For a small oil-free air compressor whose pistons are fixed rigidly to their rods and rock with them. Two a year.

- Bore 32 mm; only a flexible cup may touch it.
- The cup is 0.8 mm thick at its base, with a 12.2 mm hole, and 4 mm high. Take its seat as datum. The point 2 mm above the seat stays on the bore's axis while the rod tilts up to 8.2°.
- The rod's round end is 9.97 mm across, with an M4 thread. Its end face lies 4 mm below the seat.
- A retainer disc, 29.4 mm across, is screwed down over the cup. A bead under it stands 0.25 mm down and should bite 0.15 mm into the cup.
- The M4 screw must keep its preload when the cup creeps.
- 8 bar at most, at 2,400 strokes a minute; keep it light.

Tilt sets the diameter. The disc is 30 mm across and 3 mm thick. At 8.2° its lower edge swings out to 15 cos 8.2° + 5 sin 8.2° = 15.6 mm, inside the 16 mm bore radius. At 31 mm across it would touch.

I turn it from 6061-T6, which keeps the moving mass low. A 16 mm boss below has a 10 mm socket, 4 mm deep, that centres the rod's end.

On top, a 12 mm pilot stands 0.9 mm high, 0.1 mm more than the cup's base. The retainer seats on it metal to metal, so the screw's preload doesn't depend on the cup. The bead bites 0.25 − 0.1 = 0.15 mm. A 4.5 mm hole passes the screw.

8 bar on the rim outside the boss bends it with about 28 MPa at its root, well under the alloy's fatigue strength of some 95 MPa.

CAD program (CadQuery, mm):

```python
"""Piston. The cup lies on z = 0, round the pilot; the socket below takes the rod's end."""

import cadquery as cq

CLEAR = {3: 3.4, 4: 4.5, 5: 5.5, 6: 6.6}
LEAD_IN = 0.4
SHANK_W = 10
PISTON_D, PISTON_T, PISTON_BOSS, PISTON_SOCKET, PISTON_PILOT = 30, 3, (16, 8), 4, (12, 0.9)  # across, high; the pilot is higher than the cup is thick, so that the retainer seats on metal


def turned(outline):
    """A piece turned about z from its (radius, z) outline."""
    return cq.Workplane("XZ").polyline(outline).close().revolve(360, (0, 0, 0), (0, 1, 0))


r, b, s, p, h = PISTON_D / 2, PISTON_BOSS[0] / 2, SHANK_W / 2, PISTON_PILOT[0] / 2, CLEAR[4] / 2
foot, floor = -PISTON_BOSS[1], PISTON_SOCKET - PISTON_BOSS[1]

result = turned([(h, floor), (s, floor), (s, foot + LEAD_IN), (s + LEAD_IN, foot), (b, foot), (b, -PISTON_T), (r, -PISTON_T), (r, 0), (p, 0), (p, PISTON_PILOT[1]), (h, PISTON_PILOT[1])])
```
